The first gear of a toy's drive sits on the motor's 2 mm knurled shaft, which gives 1 mN m at 9,000 rpm and about 3.5 times that when stalled. It drives a plastic wheel of 30 teeth, module 0.5, 20° pressure angle and profile shift -0.3, at a centre distance of 10 mm; the ratio is 3:1. Measured from the motor's face, a boss ends at 1.6 mm, the wheel's teeth lie between 2 and 4.5 mm, and the shaft ends at 9.5 mm. The gears run in a closed box and should be quiet. 100,000 a year are pressed on by hand tools.

A ratio of 3:1 against 30 teeth asks for 10 teeth. So few would be deeply undercut, so the profile is shifted outward by 0.3, which matches the wheel's -0.3 and keeps the 10 mm centre distance. The tips are shortened a little to stay blunt, which gives 6.15 mm outside. The teeth are thinned by 0.07 mm for backlash.

Acetal suits small, fast teeth, and moulding suits the number. The load is light: 1 mN m at 2.5 mm radius is 0.4 N, or 1.4 N stalled.

The bore is 1.95 mm, 0.05 under the shaft, so the knurl grips without a key. About 1 mm of material remains between bore and tooth roots. Both ends of the bore have a 0.3 mm lead-in.

At 4 mm long it overlaps the 2.5 mm wheel at both ends, which forgives a pinion pressed slightly too far or too little.

The model, in CadQuery:

```python
"""Pinion, along z from its end next to the motor; z = 0 lies 1.8 mm from the motor's face."""

import math
import cadquery as cq

MODULE = 0.5
PINION_Z = 10
PINION_BORE = 1.95
SHIFT = 0.3
BACKLASH = 0.07


def gear_outline(module, teeth, shift):
    """Involute teeth at 20 degrees, the first on +x; the pinions' tips are shortened, to stay blunt."""
    angle, pitch = math.radians(20), module * teeth / 2
    base, tip, root = pitch * math.cos(angle), pitch + module * (shift + (0.85 if shift > 0 else 1)), pitch - module * (1.25 - shift)
    thick = module * (math.pi / 2 + 2 * shift * math.tan(angle)) - BACKLASH
    middle = (base + tip) / 2

    def involute(a):
        return math.tan(a) - a

    def at(r, k, side):
        half = thick / 2 / pitch + involute(angle) - involute(math.acos(min(base / r, 1)))
        a = 2 * math.pi * k / teeth + side * half
        return (r * math.cos(a), r * math.sin(a))

    outline = cq.Workplane("XY").moveTo(*at(root, 0, -1))
    for k in range(teeth):
        outline = (
            outline.lineTo(*at(base, k, -1))
            .threePointArc(at(middle, k, -1), at(tip, k, -1))
            .lineTo(*at(tip, k, 1))
            .threePointArc(at(middle, k, 1), at(base, k, 1))
            .lineTo(*at(root, k, 1))
            .lineTo(*at(root, k + 1, -1))
        )
    return outline.close()


def bore(d, start, end):
    """A shaft's bore with a lead-in at both ends."""
    return (
        cq.Workplane("XZ")
        .polyline([(0, start), (d / 2 + 0.3, start), (d / 2, start + 0.3), (d / 2, end - 0.3), (d / 2 + 0.3, end), (0, end)])
        .close()
        .revolve(360, (0, 0), (0, 1))
    )


result = gear_outline(MODULE, PINION_Z, SHIFT).extrude(4).cut(bore(PINION_BORE, 0, 4))
```
